The electrical plate inside our control cabinet stands on edge and needs bracing, once near each end. The plate is 4 mm steel, 480 mm wide and 760 mm high. Its foot is bent to the left and reaches 126 mm from the plate's left face; the bend's inside radius is 4 mm.

Take the inner corner of plate and foot as datum. Four M8 flange screws, 17 mm over their heads, hold the foot 205 mm either side of the plate's middle. A driver must reach them from above. Equipment on both faces keeps within 220 mm of the middle, except the arm's socket. That sits on a tab above the plate's top edge, reaches 233 mm from the middle and starts 768 mm above the datum.

The plate carries about 14 kg. Allow also for a fitter who pulls sideways at its top edge with 150 N. The cabinet is dry inside. We need 600 braces a year.

The fitter's pull is the case that counts. Unbraced, the plate would bend by 150 x 760³ / (3 x 210,000 x 2,560) = 41 mm at its top.

A flat triangle standing square to the plate is stiff in just that direction. I cut it by laser from 4 mm S235, the plate's own thickness, and weld it to plate and foot. It is 120 mm wide at the bottom, which stays on the 126 mm foot, and 700 mm high, so it backs nearly the whole plate. Two of them share about 150 x 756 = 113,000 N mm at the foot, where the cut heel leaves 112 mm of each: 113,000 / (2 x 8,360) = 7 MPa.

The outer edge slopes from 120 mm down to 15 mm, because the moment falls toward the top. Both ends of the slope stay 15 mm blunt with 5 mm radii, so there is no sharp tip to burn away in welding or to cut a hand. The heel is cut back 8 mm and clears the bend.

CAD program (build123d, mm):

```python
"""Back gusset. Its heel is cut back to clear the plate's bend."""

from build123d import *

BACK_T = 4
BACK_R = 4
GUSSET = (120, 700)
GUSSET_TOE = 15


def outline(points, plane=Plane.XY):
    """A polygon. A third number at a corner is its chamfer, or its radius if negative."""
    with BuildSketch() as sketch:
        Polygon(*[p[:2] for p in points], align=None)
        for x, y, size in (p for p in points if len(p) == 3):
            corner = sketch.vertices().sort_by_distance((x, y, 0))[0]
            chamfer(corner, size) if size > 0 else fillet(corner, -size)
    return plane * sketch.sketch


(width, height), toe = GUSSET, GUSSET_TOE
with BuildPart() as gusset:
    extrude(outline([(0, 0, 2 * BACK_R), (width, 0), (width, toe, -5), (toe, height, -5), (0, height)]), BACK_T)

result = gusset.part
```
